- Carries two filament sensors at the top of a printer's spool mast, and closes the mast.
- The mast is a steel tube, 40 in x by 30 in y, with 2 mm walls. Its axis at the top end is the datum; the printer lies toward -x.
- Sensors: 36 in x, 24 in y, centred at x -118, y ±64. Each has two M3 threads underneath, 24 apart in x.
- Spools of 200 mm turn on either side of the mast, from y = ±20 outward. Their centres lie 37 below the tube's top, at x 0.
- The sensors' cables rise inside the tube and leave at x -10, y 0, through a grommet for a 12 mm hole.
- Someone may lean on the sensors' end with 100 N.
- 200 a year, for indoor use.

Seen from above, the space between the spools leaves a narrow stem, and the sensors need a crossbar in front of them. So the cap is a flat T. The stem is 34 mm wide and passes between the spools. The crossbar's rear edge is at x -100, while at that height a spool's rim reaches only about 93.

A lean of 100 N on the middle of the crossbar's front edge acts 116 mm ahead of the tube. In 4 mm steel the stem sees 100 x 116 / 91 = 128 MPa, little more than half of S235's yield, and the edge dips 1.4 mm. Sheet of 3 mm would see 227 MPa, too close for a part that people grab.

Steel also lets it be welded to the tube. The stem overhangs the tube by 2 mm on three sides, which gives the weld a ledge. It is cut by laser with all its holes, and powder coated after welding. Corners are rounded to 4 mm, inside ones too.

The model, in build123d:

```python
"""Mast cap."""

from build123d import *

MAST = (40, 30)
SPOOL_Y = 64
SENSOR_X, SENSOR, SENSOR_HOLES, MAST_CAP_T = -118, (36, 24, 18), 24, 4
MAST_HOLE = 12
MAST_HOLE_X = -10
Z = Vector(0, 0, 1)
BOTH = (-1, 1)
BELOW = (Align.CENTER, Align.CENTER, Align.MAX)


def at(point, axis=Z, across=None):
    """A place whose z points along axis and whose x along across."""
    return Plane(origin=point, z_dir=axis, x_dir=across).location


def grid(along, across, centre=(0, 0)):
    return [(centre[0] + i * along / 2, centre[1] + j * across / 2) for i in BOTH for j in BOTH]


def patch(xs, ys, radius=0, mode=Mode.ADD):
    with Locations((sum(xs) / 2, sum(ys) / 2)):
        size = abs(xs[1] - xs[0]), abs(ys[1] - ys[0])
        RectangleRounded(*size, radius, mode=mode) if radius else Rectangle(*size, mode=mode)


def drill(points, axis, d, depth):
    """Holes from points on a face that looks along axis."""
    with Locations(*[at(p, axis) for p in points]):
        Cylinder(d / 2, depth, align=BELOW, mode=Mode.SUBTRACT)


reach = SPOOL_Y + SENSOR[1] / 2
with BuildPart() as cap:
    with BuildSketch() as tee:
        patch((SENSOR_X, MAST[0] / 2 + 2), (-MAST[1] / 2 - 2, MAST[1] / 2 + 2))
        patch((SENSOR_X - SENSOR[0] / 2, SENSOR_X + SENSOR[0] / 2), (-reach, reach))
        fillet(tee.vertices(), 4)
    extrude(amount=MAST_CAP_T)
    drill([(SENSOR_X + x, y, MAST_CAP_T) for x, y in grid(SENSOR_HOLES, 2 * SPOOL_Y)], Z, 3.4, MAST_CAP_T)
    drill([(MAST_HOLE_X, 0, MAST_CAP_T)], Z, MAST_HOLE, MAST_CAP_T)

result = cap.part
```
